Joint between a landing leg and its skid, on a drone that weighs 225 kg loaded.

Both tubes are 38.1 mm outside and meet at a right angle. Measured up the leg from the skid's axis, the leg's square end is at 21 mm and its 5.5 mm cross hole is at 30 mm. The skid runs straight through and has a 5.5 mm cross hole on the joint's centre. Both holes lie across the skid, and M5 bolts go through them.

The skid rests on springy rubber feet that hold its axis 28 mm above the ground. In a hard landing the joint must reach the ground first, after 5 to 6 mm of travel, so that the tube itself never strikes. It then takes up to 3.7 kN. Stones, mud and wet grass are normal.

Make 240 a year; the tubes must slide in by hand.

Two crossed bores in one solid suit milling from a 6061 block at 240 a year.

The ring round the skid is 45 mm across, so its underside is 28 - 22.5 = 5.5 mm above the ground. The bare tube would touch only after 9 mm, so the joint lands first. Its wall is 3.4 mm and has the skid tube behind it when it strikes.

Both bores are 38.25 mm, 0.15 mm over the tubes, with a 0.6 mm lead-in at each mouth. The leg's socket is 45 mm deep, more than the tube's diameter, so side loads bear on the socket and not on the bolt. A floor 1.9 mm thick separates the two bores.

The ring is 50 mm long. Square shoulders rise to 38 mm and give the leg's bolt flat faces. Above them the socket is a plain 44 mm round.

The model, in OpenSCAD:

```openscad
// Skid tee.

$fn = 96;

leg_d = 38.1;
clear = 5.5;  // ISO 273

width = 45;
length = 50;
floor_z = 21;
shoulder = 38;
top = 66;

tee_play = 0.15;
tee_bolt = 9;
tee_lead = 0.6;

bore_d = leg_d + tee_play;
eps = 0.01;


// Conical mouth, widest at z = 0 and narrowing upwards
module lead_in(d, size = 0.8) {
    translate([0, 0, -eps])
        cylinder(r1 = d / 2 + size + eps, r2 = d / 2 - eps, h = size + 2 * eps);
}

module body() {
    rotate([90, 0, 0])
        linear_extrude(height = length, center = true)
            union() {
                circle(d = width);
                translate([-width / 2, 0])
                    square([width, shoulder]);
            }
    translate([0, 0, shoulder - eps])
        cylinder(d = width - 1, h = top - shoulder + eps);
}

module tube_bores() {
    rotate([90, 0, 0])
        cylinder(d = bore_d, h = length + 2 * eps, center = true);
    translate([0, 0, floor_z])
        cylinder(d = bore_d, h = top);

    translate([0, 0, top])
        rotate([180, 0, 0])
            lead_in(bore_d, tee_lead);
    for (side = [-1, 1])
        translate([0, side * length / 2, 0])
            rotate([side * 90, 0, 0])
                lead_in(bore_d, tee_lead);
}

module tee_holes() {
    for (z = [0, floor_z + tee_bolt])
        translate([0, 0, z])
            rotate([0, 90, 0])
                cylinder(d = clear, h = width + 2, center = true);
}

difference() {
    body();
    tube_bores();
    tee_holes();
}
```
